- Turns a track wheel by a 06B-1 chain (pitch 9.525, 5.72 between inner plates, plates 8.26 high).
- The motor's sprocket has 13 teeth and gives 18 N m rated, 36 N m at the peak; chain efficiency is 0.96. The wheel needs at least 38.4 N m rated.
- Clamped between the wheel's hub and a spacer by four M6 screws on a radius of 31.
- Centred on a bearing ring of 42 that stands 2.5 out of the hub. The spacer's 42 spigot enters 2 from the other side.
- A rubber belt runs round it at a radius of 54, and the chain must not touch it.
- Damp and grit; 4,000 pieces a year.

The torque asks for a ratio of at least 38.4 / (18 x 0.96) = 2.2, so 29 teeth or more. The belt sets the upper limit. With 30 teeth the pitch radius is 45.6, and the chain's plates reach 49.7, which leaves 4.3 to the belt. At 33 teeth they would touch it.

It is a flat ring of C45, laser cut from 5 mm plate and zinc plated. Five millimetres leaves 0.72 between the chain's inner plates. The teeth are milled thinner beyond the pitch circle, by up to 1.1 on each side, to enter the links.

The bore of 42.3 slips over both pilots; bearing and spigot together take up 4.5 of the 5 mm. Four holes of 6.6 pass the screws.

The part in build123d (millimetres):

```python
"""Wheel sprocket."""

import math
from build123d import *

CLEAR = {3: 3.4, 4: 4.5, 5: 5.5, 6: 6.6, 8: 9, 10: 10.5}  # screw holes
BOLT_R = 31
BEARING_D = 42
PILOT_HOLE = BEARING_D + 0.3
CHAIN_PITCH = 9.525
CHAIN_ROLLER = 6.35
LARGE_TEETH = 30
SPROCKET_T = 5
CHAIN_SLOPE = 6
TOOTH_SEAT, TOOTH_OVER, TOOTH_WRAP = CHAIN_ROLLER / 2 + 0.12, 1.9, 66
TOOTH_RELIEF = TOOTH_OVER * math.tan(math.radians(30))  # the tips are thinned to enter the links


def polar(r, degrees):
    return Vector(r, 0).rotate(Axis.Z, degrees)


def turned(profile):
    """A solid of revolution about z from (radius, z) corners."""
    with BuildPart() as solid:
        with BuildSketch(Plane.XZ):
            with BuildLine():
                Polyline(*profile, close=True)
            make_face()
        revolve(axis=Axis.Z)
    return solid.part


def pitch_radius(teeth):
    return CHAIN_PITCH / 2 / math.sin(math.pi / teeth)


def sprocket_outline(teeth, phase=0):
    """Teeth for an ISO 606 chain: a roller's seat between two straight flanks"""
    p, seat, step = pitch_radius(teeth), TOOTH_SEAT, 360 / teeth
    with BuildSketch() as sprocket:
        with BuildLine():
            for k in range(teeth):
                a = phase + k * step
                here, there = polar(p, a), polar(p, a + step)
                root = [here + polar(seat, a + 180 + way * TOOTH_WRAP) for way in (1, 0, -1)]
                tips = [polar(p + TOOTH_OVER, a + step / 2 + way * math.degrees(0.7 / p)) for way in (-1, 1)]
                ThreePointArc(*root)
                Polyline(root[2], *tips, there + polar(seat, a + step + 180 + TOOTH_WRAP))
        make_face()
    return sprocket.sketch


def tooth_blank(teeth):
    """The rim that the teeth are cut from, thinned on both sides beyond the pitch circle."""
    p = pitch_radius(teeth)
    return [(p, 0), (p + TOOTH_OVER, TOOTH_RELIEF), (p + TOOTH_OVER, SPROCKET_T - TOOTH_RELIEF), (p, SPROCKET_T)]


def wheel_sprocket_outline():
    with BuildSketch() as sprocket:
        add(sprocket_outline(LARGE_TEETH, CHAIN_SLOPE))
        Circle(PILOT_HOLE / 2, mode=Mode.SUBTRACT)
        with PolarLocations(BOLT_R, 4):
            Circle(CLEAR[6] / 2, mode=Mode.SUBTRACT)
    return sprocket.sketch


with BuildPart() as sprocket:
    extrude(wheel_sprocket_outline(), amount=SPROCKET_T)
    add(turned([(0, 0), *tooth_blank(LARGE_TEETH), (0, SPROCKET_T)]), mode=Mode.INTERSECT)

result = sprocket.part
```
